Four wall brackets carry the rails under a heavy air filter. Each bracket needs a bottom piece that holds a clamping screw and catches the rail when the screw is let down.

Measure from the cabinet wall's inner face and the bracket's centre line. The bracket is an upright channel, 54 mm wide and 4 thick, that stands out 40 mm from the wall; your piece closes its lower end. The screw is an M10 wing screw with a 30 mm shank. Its axis is upright, 61.5 mm from the wall. Clamped, its tip pushes the rail up with 250 N, 6 mm above your piece. It must back off those 6 mm by hand. The rail then lies on your piece, covering 41.5 to 77.5 mm from the wall, with 30 N.

The air carries traces of oil. Fitters reach in by feel. 1,600 a year.

A thick flat plate can be thread, shelf and end cap at once. I make it 10 mm S235, laser-cut, tapped M10 and welded under the bracket.

Ten millimetres gives one full diameter of thread for a screw that is turned at every filter change. The shank allows it: 30 mm, less the 6 that stand above the plate when clamped, leaves 24.

The plate is as wide as the channel, 54 mm, and 76 mm long. That puts 14.5 mm of metal beyond the screw's axis and gives the lowered rail nearly its full width to lie on. The two free corners are cut back by 12 mm, which is kinder to a hand reaching in. That alone would leave the laser's square edges, sharp enough to cut a fitter's fingers, so the blank's edges are broken by 0.5 mm all round, above and below, before it is welded and plated.

The screw pushes 21.5 mm beyond the channel's edge: 250 x 21.5 = 5,375 N mm on 900 mm³, or 6 MPa. Zinc plating finishes it.

The model, in OpenSCAD:

```openscad
// Hanger foot.

$fn = 96;

WALL = 2.5;
HALF = 356;
INSIDE = HALF - WALL;
HANGER_W = 54;
HANGER_FOOT_T = 10;
HANGER_FOOT_L = 76;
WING_Y = 292;
CHAMFER = 12;
EDGE = 0.5;  // broken all round, above and below, for hands that reach in by feel
eps = 0.01;

module outline() {
    polygon([
        [-HANGER_W / 2, 0],
        [HANGER_W / 2, 0],
        [HANGER_W / 2, HANGER_FOOT_L - CHAMFER],
        [HANGER_W / 2 - CHAMFER, HANGER_FOOT_L],
        [-HANGER_W / 2 + CHAMFER, HANGER_FOOT_L],
        [-HANGER_W / 2, HANGER_FOOT_L - CHAMFER]
    ]);
}

module foot() {
    difference() {
        hull() {
            translate([0, 0, -HANGER_FOOT_T])
                linear_extrude(height = HANGER_FOOT_T)
                    offset(delta = -EDGE)
                        outline();
            translate([0, 0, EDGE - HANGER_FOOT_T])
                linear_extrude(height = HANGER_FOOT_T - 2 * EDGE)
                    outline();
        }
        translate([0, INSIDE - WING_Y, -HANGER_FOOT_T - eps])
            cylinder(d = 10, h = HANGER_FOOT_T + 2 * eps);  // M10
    }
}

foot();
```
